The boat is craned by four eyes that stand on the deck's edge. Each eye is 12.7 mm thick and 116 mm wide at its foot. Under it the deck is only 4.8 mm plate, which would bend if it had to carry the pull. I need the part that takes the load from below the deck into the hull's side.

Datum is the deck's underside, at the eye's middle. The side is 4.8 mm aluminium plate leaning in 4° towards the bottom, and the eye's mid-plane is 2.4 mm outboard of its outer face. A fender backing bar leaves a gap of at least 12 mm outside the side plate. A ledge closes that gap 130 mm down.

Worst case is 15 kN straight up on one eye, with two of the four carrying the boat. Salt spray gets in. 48 a year.

The pull should run straight from eye to side plate, so this is a flat doubler lapped on the side plate's outer face, with its top edge against the deck's underside.

At 9.53 mm thick it fits the 12 mm gap. Together with the 4.8 mm side plate it makes 14.3 mm of metal, centred under the 12.7 mm eye. The top is 116 mm wide, the same as the eye's foot: 15 kN over 116 x 9.53 mm is 14 MPa.

It runs 120 mm down, which leaves 10 mm above the ledge. The width tapers to 86 mm at the bottom, so the load leaves along two slanting side welds and does not stop at one hard corner. Those two welds, about 242 mm long with a 3.5 mm throat, see 18 MPa.

The pull enters through the top weld, and a square edge would make that too weak. The plate is only 2.5 mm from the fender bar, so a fillet there would have a 1.7 mm throat: 15 kN over 116 x 1.7 mm is 76 MPa, and welded 5052 can yield from about 65 MPa. The top edge therefore has a 7 mm bevel at 45° on the outer side, filled with weld before the bar goes on: 15 kN over 116 x 7 mm is 18 MPa.

It is laser-cut 5052-H32 with the bevel milled afterwards, then welded and painted with the hull.

CAD program (FreeCAD, mm):

```python
"""Chain plate. Lapped on the topside in line with its eye, so that the deck is not bent.

Drawn lying flat: the origin is the middle of its top edge, on the side plate's outer face; x runs up the side plate and z outboard."""

import FreeCAD as App
import Part
from FreeCAD import Vector

THICK = 9.53
EYE = 116
CHAIN_PLATE_DEPTH = 120  # behind the fender
WELD_BEVEL = 7  # at 45 degrees; filled with weld before the fender bar goes on

corners = [
    Vector(0, -EYE / 2, 0),
    Vector(0, EYE / 2, 0),
    Vector(-CHAIN_PLATE_DEPTH, EYE / 2 - 15, 0),
    Vector(-CHAIN_PLATE_DEPTH, 15 - EYE / 2, 0),
]
outline = Part.makePolygon(corners + corners[:1])
plate = Part.Face(outline).extrude(Vector(0, 0, THICK))

# the top edge's outer side
top_edge = [e for e in plate.Edges if e.CenterOfMass.isEqual(Vector(0, 0, THICK), 1e-4)]
plate = plate.makeChamfer(WELD_BEVEL, top_edge)

result = plate
Part.show(result)
```
